A toy mining truck runs on four of these. Datum: middle plane of the tread band, with z outward along the axle.

- The steel axle's end, knurled to 5.5 mm over the crests, reaches from z −27 to 2. A bush flange faces the wheel at z −27.5.
- A rubbery band, 122 mm inside and 130 mm outside when free and 21.2 mm wide, must grip the floor. It has 12 grooves inside, 2 mm deep, open at its inner edge and ending at z 8.5.
- A decorative disc, 65.8 mm across and 1.85 mm thick at its edge, snaps into the outer face after the wheel is on. Its middle reaches 5 mm behind its edge.
- The fender's lining has a radius of 67.3 mm between z −29 and −4.
- Load is 50 N. Drive torque is up to 1 N m, should one wheel take it all.
- Dry sand; chunky mining look.
- 400,000 a year.

At 400,000 a year each wheel should come whole from the mould. It is PP, open at the back, with a wall of about 2 mm under the band.

The band sits in a channel 124 mm across and 21.5 mm wide, which stretches it 1.6%. Six ribs, 1.5 mm high, enter its grooves and carry the torque. They stand only at the two sides where the mould's slides can draw off them.

Twenty lugs a side give the mining look. They reach 64.6 mm radius at most, below the band's surface, so the band touches the floor first.

The hub is 11 mm across, backed by six ribs. Its 5.3 mm bore bites 0.2 mm into the knurl, after a 5.6 mm mouth that starts the axle square.

Six barbs, 0.7 mm deep, hold the disc. A window under each lets the core form its square underside.

The model, in FreeCAD:

```python
"""Wheel."""

import FreeCAD as App
import Part
from FreeCAD import Vector
from math import radians, tan

WALL = 2.2
LEAST_DRAFT = 0.6
TRACK = 172
SEAT_R = 62
BAND_W = 21.5
LUGS = 20
BAND_KEYS = 12
BAND_KEY_H = 1.5
BAND_KEY_END = 8
TYRE = [(62.6, -27), (62.9, -BAND_W / 2), (SEAT_R, -BAND_W / 2), (SEAT_R, BAND_W / 2), (60.5, 26), (57.5, 29.5), (50, 31), (36, 31)]
TYRE_INSIDE = [(35.3, 28.9), (49.8, 28.9), (56.4, 27.6), (58.5, 25.1), (59.8, 11), (60.2, -27)]
OUTER_LUG = [(61, BAND_W / 2), (64.3, BAND_W / 2), (63, 26.5), (61, 29.3), (58.5, 30), (58, 33), (56.5, 34), (49.5, 34), (47, 30.5), (57, 28.5), (59.5, 25.5)]
INNER_LUG = [(61, -BAND_W / 2), (64.2, -BAND_W / 2), (63.7, -27), (61, -27)]
LUG_CORE = [(55, 13), (59.7, 13), (59.5, 25.5), (56.2, 28.8), (55.8, 31.8), (50.5, 31.8), (48.5, 28)]
LUG_W = 12.6
LUG_TAPER = 3.5
DISH_R, DISH_LEDGE, DISH_FLOOR, HUB_D, SPOKES = 33, 24, 14, 11, 6
BARB, BARB_Z, BARB_W = 0.7, DISH_LEDGE + 2.1, 8
AXLE_D = 6
AXLE_L = 176
AXLE_GRIP = 28
KNURL_BITE = 0.2
WHEEL_KNURL_D = 5.5

ORIGIN = Vector(0, 0, 0)
X_AXIS = Vector(1, 0, 0)
Z_AXIS = Vector(0, 0, 1)


def face(points):
    """A flat face inside a closed polygon."""
    return Part.Face(Part.makePolygon(points + points[:1]))


def pad(points, width):
    """Extrudes a profile of (radius, height), centred on the XZ plane."""
    return face([Vector(r, -width / 2, z) for r, z in points]).extrude(Vector(0, width, 0))


def block(at, size, root, tip, taper=LEAST_DRAFT):
    """An upright block or rib that narrows from its root to its tip."""
    high = abs(tip - root)
    inset = high * tan(radians(taper))
    x, y = size[0] / 2, size[1] / 2
    wedge = Part.makeWedge(-x, 0, -y, -y + inset, -x + inset, x, high, y, y - inset, x - inset)
    return wedge.rotated(ORIGIN, X_AXIS, 90 if tip > root else -90).translated(Vector(at[0], at[1], root))


def turned(points):
    """Revolves a profile of (radius, height) about z."""
    return face([Vector(r, 0, z) for r, z in points]).revolve(ORIGIN, Z_AXIS, 360)


def post(d, root, tip, taper=LEAST_DRAFT):
    """An upright boss or cored hole on the axle, d across at its tip."""
    high = abs(tip - root)
    return turned([(0, root), (d / 2 + high * tan(radians(taper)), root), (d / 2, tip), (0, tip)])


def ring(part, angles):
    """Copies of a part, turned about z."""
    return [part.rotated(ORIGIN, Z_AXIS, angle) for angle in angles]


def lug(profile, width, root, tip):
    return pad(profile, 2 * width).common(block((SEAT_R, 0), (50, width), root, tip, LUG_TAPER))


def band_key(top):
    """A rib across the band's seat."""
    points = [(top - 3, -3.5), (top, -0.5), (top, 0.5), (top - 3, 3.5)]
    return face([Vector(x, y, -BAND_W / 2) for x, y in points]).extrude(Vector(0, 0, BAND_W / 2 + BAND_KEY_END))


dish = [(DISH_R + 0.6, 29), (DISH_R + 0.05, DISH_LEDGE + 4.4), (DISH_R, DISH_LEDGE), (DISH_R - 2.5, DISH_LEDGE), (DISH_R - 4, DISH_FLOOR + WALL), (0, DISH_FLOOR + WALL),
        (0, DISH_FLOOR), (DISH_R - 2.1, DISH_FLOOR), (DISH_R - 0.6, DISH_LEDGE - 2), (DISH_R + 2, DISH_LEDGE - 1.5)]
axle_end = (AXLE_L - TRACK) / 2
mouth = axle_end - AXLE_GRIP - 1

lug_angles = [360 / LUGS * k for k in range(LUGS)]
spoke_angles = [360 / SPOKES * k for k in range(SPOKES)]
barb_angles = [360 / SPOKES * (k + 0.5) for k in range(SPOKES)]
key_angles = [side + 360 / BAND_KEYS * k for side in (0, 180) for k in (-1, 0, 1)]  # only where the mould's slides can leave them

outer_lug = lug(OUTER_LUG, LUG_W, BAND_W / 2, 35)
inner_lug = lug(INNER_LUG, LUG_W - 1, -BAND_W / 2, -28)
core, key = lug(LUG_CORE, LUG_W - 4.4, 13, 33), band_key(SEAT_R + BAND_KEY_H)

# holds the decorative disc
barb = pad([(DISH_R + 0.5, BARB_Z), (DISH_R + 0.5, BARB_Z + 2.2), (DISH_R + 0.15, BARB_Z + 2.2), (DISH_R - BARB, BARB_Z + 0.8), (DISH_R - BARB, BARB_Z)], BARB_W)
# Under each barb a window lets the core form its square underside.
window = block((DISH_R - 2.2, 0), (5.3, BARB_W + 2), DISH_FLOOR - 2, BARB_Z)

rib = pad([(4.5, DISH_FLOOR), (30, DISH_FLOOR), (4.5, -20)], 4).common(block((0, 0), (70, 1.8), DISH_FLOOR, -20))

# The tyre's skirt is turned apart from the rest, so that the seams of both lie under lugs and windows.
body = turned([(61.5, -27)] + TYRE[2:] + dish + TYRE_INSIDE).rotated(ORIGIN, Z_AXIS, lug_angles[2])
skirt = turned([(60.8, -27)] + TYRE[:2] + [(60.8, -BAND_W / 2)]).rotated(ORIGIN, Z_AXIS, 180 / LUGS)

wheel = body.fuse(skirt).removeSplitter()
wheel = wheel.multiFuse(ring(outer_lug, lug_angles))
wheel = wheel.multiFuse(ring(inner_lug, [angle + 180 / LUGS for angle in lug_angles]))
wheel = wheel.cut(ring(core, lug_angles))
wheel = wheel.multiFuse(ring(key, key_angles))
wheel = wheel.cut(ring(window, barb_angles))
wheel = wheel.multiFuse(ring(barb, barb_angles))
wheel = wheel.fuse(post(HUB_D, DISH_FLOOR, mouth))
wheel = wheel.multiFuse(ring(rib, spoke_angles))
wheel = wheel.cut(post(WHEEL_KNURL_D - KNURL_BITE, mouth, axle_end, taper=0))
wheel = wheel.cut(post(WHEEL_KNURL_D + 0.1, mouth, mouth + 3.5))  # starts the knurl square
wheel = wheel.cut(post(AXLE_D + 0.6, DISH_FLOOR + WALL, axle_end + 2))

result = wheel.removeSplitter()
Part.show(result)
```
